- Job: close a tube between vacuum and room air, and hold the fixed end of a thin edge-welded bellows. Datum: the bellows' end plane, measured towards the air side.
- Bellows: 30 mm outside, 18 mm inside, of foil; joined vacuum tight at the datum. Air fills it through this part.
- Tube: 32 mm bore, opening to 34 mm at a shoulder 2.5 mm from the datum.
- A guide nose of 15 mm diameter passes through the middle. The face it stands on lies 8.8 mm from the datum and keeps the part from backing out.
- Bellows, stem and this part must draw out together for service, and the bellows must never be held twisted.
- Room air presses it towards the vacuum with about 50 N. Bake-out is at 150 °C.

Make 400 a year.

Service and the no-twist rule both exclude welding this part into the tube. It is a loose plug of stainless 304, sealed by a bought 30 x 2 mm FKM O-ring, and free to turn.

The body is 33.92 mm in diameter, a 0.08 mm running fit in the tube. Air pressure holds it on the shoulder. At 8.5 mm long it leaves 0.3 mm of play to the guide's face. The O-ring groove has a 31 mm root, so the 2 mm cord is pressed into 1.5 mm: 25% squeeze.

Foil can't be welded to a thick edge, because the foil melts first. A groove 1.2 mm wide, cut to 27 mm diameter behind the front face, leaves a lip 0.3 mm thick at the bellows' 30 mm rim, and the two melt together.

The 18 mm bore matches the bellows and clears the nose by 1.5 mm all round. Lip, groove and bore are turned in one chucking, so they run true.

The model, in OpenSCAD:

```openscad
// Tube plug. Sealed by an O-ring and not keyed: it draws out with stem and bellows, and can't hold the bellows twisted.

$fn = 96;

PLUG_BORE = 34;
PLUG_T = 8.5;
PLUG_NECK = 2.5;
PLUG_ROOT_D = 31;
PLUG_GROOVE_AT = 4;
PLUG_GROOVE_W = 2.7;
BELLOWS_D = 30;
BELLOWS_BORE = 18;
// weld lip for the bellows' end diaphragm
LIP_T = 0.3;
LIP_ROOT_D = 27;
LIP_RELIEF = 1.2;
GUIDE_FIT = 0.08;

plug_r = (PLUG_BORE - GUIDE_FIT) / 2;

rotate_extrude()
    polygon([
        [BELLOWS_BORE / 2, 0],
        // A bellows end, from z = 0: a groove leaves a lip thin enough to melt together with the end diaphragm.
        [BELLOWS_D / 2, 0],
        [BELLOWS_D / 2, LIP_T],
        [LIP_ROOT_D / 2, LIP_T],
        [LIP_ROOT_D / 2, LIP_T + LIP_RELIEF],
        [BELLOWS_D / 2, LIP_T + LIP_RELIEF],
        [BELLOWS_D / 2, PLUG_NECK],
        // The plug, with its O-ring groove
        [plug_r, PLUG_NECK],
        [plug_r, PLUG_GROOVE_AT],
        [PLUG_ROOT_D / 2, PLUG_GROOVE_AT],
        [PLUG_ROOT_D / 2, PLUG_GROOVE_AT + PLUG_GROOVE_W],
        [plug_r, PLUG_GROOVE_AT + PLUG_GROOVE_W],
        [plug_r, PLUG_T],
        [BELLOWS_BORE / 2, PLUG_T]
    ]);
```
